- Carries the pilot's camera in a quadcopter's nose and lets the pilot set its tilt from level to 15 degrees up.
- Datum: camera pivot, on the centre line; y to the tail, z up.
- Camera body: 23 mm wide, 19 mm high, from y = -4.4 to 7.6, with an M2 thread in each side at the pivot. The lens points forward; its largest ring is 14.8 mm across. The camera is slid in from behind.
- Floor: top face at z = -12.25, with M2.5 nuts at x = ±6, y = -0.9. Their screws have heads 5 mm across and 0.9 mm high.
- Roof: underside at z = 12.25, 1.5 mm thick, with a slot 7.6 x 1.5 mm at y = -4.4. It goes on last, from above.
- Propellers turn 17 mm to each side of the pivot.
- Spring washers under the side screws hold the tilt by friction.
- Frontal crashes are frequent.
- 1,000 a year.

Two side ears, a front and a foot can all come from one blank, so I laser-cut 1 mm 5052-H32 sheet and bend it three times. This alloy takes the 1 mm inside radius.

The front leans back 10 degrees, inside the tilt range, so the camera turns only 10 degrees down or 5 up from it. At level the body's front edge meets the sheet, which makes a stop. The lens window is a slot, 17.8 mm high and 15.4 mm wide, and passes the 14.8 mm ring as the camera slides in; its extra height leaves the lens room to tilt.

The ears stand 23.4 mm apart, so the camera slides in even when the bends scatter a little; its screws then draw them onto it. Beside the pivot they are only 5 mm wide and flexible. Near the front they deepen to 9 mm and stiffen it. Slots of 1 mm end the bends cleanly.

The foot takes two M2.5 screws. At 15 degrees up the camera passes only 0.15 mm above their heads, so no taller head will do. At the top a 6 mm tongue stands in the roof's slot, so a frontal hit is held at both ends.

The part in CadQuery (millimetres):

```python
"""Camera plate. A U of sheet about the camera's pivot. Its foot is screwed to the floor; its tongue in the roof takes a crash.

Drawn with its front upright. In the craft it is turned -10 degrees about x at the pivot, so that its top leans to the tail and its foot lies flat.
"""

from math import cos, radians, sin
import cadquery as cq

SIDES = (1, -1)
PLATE_T, ARM_T = 1.5, 2.5
NOSE_BAY_H = 24.5
LOW_HEAD_H = 0.9
BELLY_Z, BELLY_T = LOW_HEAD_H, 2  # heights from the ground up: screw heads, belly plate, arms, floor
ARM_Z = BELLY_Z + BELLY_T
FLOOR_Z = ARM_Z + ARM_T
DECK_Z = FLOOR_Z + PLATE_T
FRAME_HOLE = 2.7
M2_HOLE = 2.2
PIVOT_Z = DECK_Z + NOSE_BAY_H / 2
CAMERA_TILT = 10
CAMERA_W = 23
MOUNT_T, MOUNT_BEND, MOUNT_WEB = 1, 1, -6
MOUNT_PLAY = 0.4  # the camera slides in freely between the bends; its screws then draw the ears onto it
MOUNT_INSIDE = CAMERA_W + MOUNT_PLAY
MOUNT_W, MOUNT_HIGH, TONGUE_W, TONGUE_L = MOUNT_INSIDE + 2 * MOUNT_T, 10.9, 6, 1.6
MOUNT_LOW = (DECK_Z + MOUNT_T + MOUNT_BEND - PIVOT_Z + (MOUNT_WEB + MOUNT_BEND) * sin(radians(CAMERA_TILT))) / cos(radians(CAMERA_TILT))
FOOT_L, FOOT_R, FOOT_SCREW_X, FOOT_SCREW_Y = 9.5, 3, 6, 6  # from the end of the foot's bend
EAR_W, EAR_END, EAR_R = 5, 7.6, 0.8
EAR_LOW, EAR_HIGH, EAR_FLANGE, MOUNT_RELIEF = -6.5, EAR_W / 2, -2, 1  # the bends end where the tilted camera's corners come forward
LENS_WINDOW = (17.8, 15.4)
FOOT_PLACE = (
    cq.Location((0, MOUNT_WEB + MOUNT_BEND, MOUNT_LOW))
    * cq.Location((0, 0, 0), (1, 0, 0), CAMERA_TILT)
    * cq.Location((0, 0, -MOUNT_BEND - MOUNT_T))
)  # in the camera plate


def camera_web():
    """The camera plate's front, with its tongue and the reliefs above and below the ears."""
    outer, cut_back = MOUNT_W / 2, MOUNT_T + MOUNT_BEND
    return (
        cq.Workplane("XZ", origin=(0, MOUNT_WEB, 0))
        .moveTo(0, (MOUNT_LOW + MOUNT_HIGH) / 2)
        .rect(MOUNT_W, MOUNT_HIGH - MOUNT_LOW)
        .extrude(MOUNT_T)
        .moveTo(0, (MOUNT_LOW + MOUNT_HIGH + TONGUE_L) / 2)
        .rect(TONGUE_W, MOUNT_HIGH - MOUNT_LOW + TONGUE_L)
        .extrude(MOUNT_T)
        .pushPoints([(s * outer, (EAR_LOW + EAR_HIGH) / 2) for s in SIDES])
        .rect(2 * cut_back, EAR_HIGH - EAR_LOW)
        .cutBlind(MOUNT_T)
        .pushPoints([(s * outer, z) for s in SIDES for z in (EAR_LOW - MOUNT_RELIEF / 2, EAR_HIGH + MOUNT_RELIEF / 2)])
        .slot2D(2 * cut_back + MOUNT_RELIEF, MOUNT_RELIEF)
        .cutBlind(MOUNT_T)
    )


def lens_window():
    return cq.Workplane("XZ", origin=(0, MOUNT_WEB, 0)).slot2D(*LENS_WINDOW, 90).extrude(MOUNT_T)


def ear_outline(root):
    """From the side, about the pivot: a shallow flange that stiffens the web, and a narrow ear along the camera."""
    return (
        cq.Workplane("YZ", origin=(-CAMERA_W, 0, 0))
        .moveTo(root, EAR_LOW)
        .lineTo(EAR_FLANGE, EAR_LOW)
        .lineTo(EAR_FLANGE, -EAR_W / 2)
        .lineTo(EAR_END - EAR_W / 2, -EAR_W / 2)
        .threePointArc((EAR_END, 0), (EAR_END - EAR_W / 2, EAR_HIGH))
        .lineTo(root, EAR_HIGH)
        .close()
        .extrude(2 * CAMERA_W)
        .edges("|X")
        .filter(lambda e: abs(e.Center().y - EAR_FLANGE) < 0.01)
        .fillet(EAR_R)
    )


def foot():
    """From the end of its bend toward the tail."""
    return (
        cq.Workplane("XY")
        .box(MOUNT_W, FOOT_L, MOUNT_T, centered=(True, False, False))
        .edges("|Z and >Y")
        .fillet(FOOT_R)
        .pushPoints([(s * FOOT_SCREW_X, FOOT_SCREW_Y) for s in SIDES])
        .circle(FRAME_HOLE / 2)
        .cutBlind(MOUNT_T)
    )


def rounded_block(width, length, r):
    return (
        cq.Workplane("XY", origin=(0, EAR_END, EAR_LOW))
        .rect(width, length)
        .extrude(EAR_HIGH - EAR_LOW)
        .edges("|Z")
        .fillet(r)
    )


pivot_hole = cq.Workplane("YZ", origin=(-CAMERA_W, 0, 0)).circle(M2_HOLE / 2).extrude(2 * CAMERA_W)
foot_bend = (
    cq.Workplane("XY", origin=(0, MOUNT_WEB + MOUNT_BEND, MOUNT_LOW))
    .moveTo(0, -MOUNT_BEND - MOUNT_T / 2)
    .rect(MOUNT_W, MOUNT_T)
    .revolve(90 + CAMERA_TILT, (0, 0, 0), (1, 0, 0))
)

mount = (
    rounded_block(MOUNT_W, 2 * (EAR_END - MOUNT_WEB + MOUNT_T), MOUNT_BEND + MOUNT_T)
    .cut(rounded_block(MOUNT_INSIDE, 2 * (EAR_END - MOUNT_WEB), MOUNT_BEND))
    .intersect(ear_outline(MOUNT_WEB - MOUNT_T - 1))
    .union(camera_web())
    .cut(lens_window())
    .cut(pivot_hole)
    .union(foot_bend)
    .union(cq.Workplane(obj=foot().val().moved(FOOT_PLACE)))
)

result = mount
```
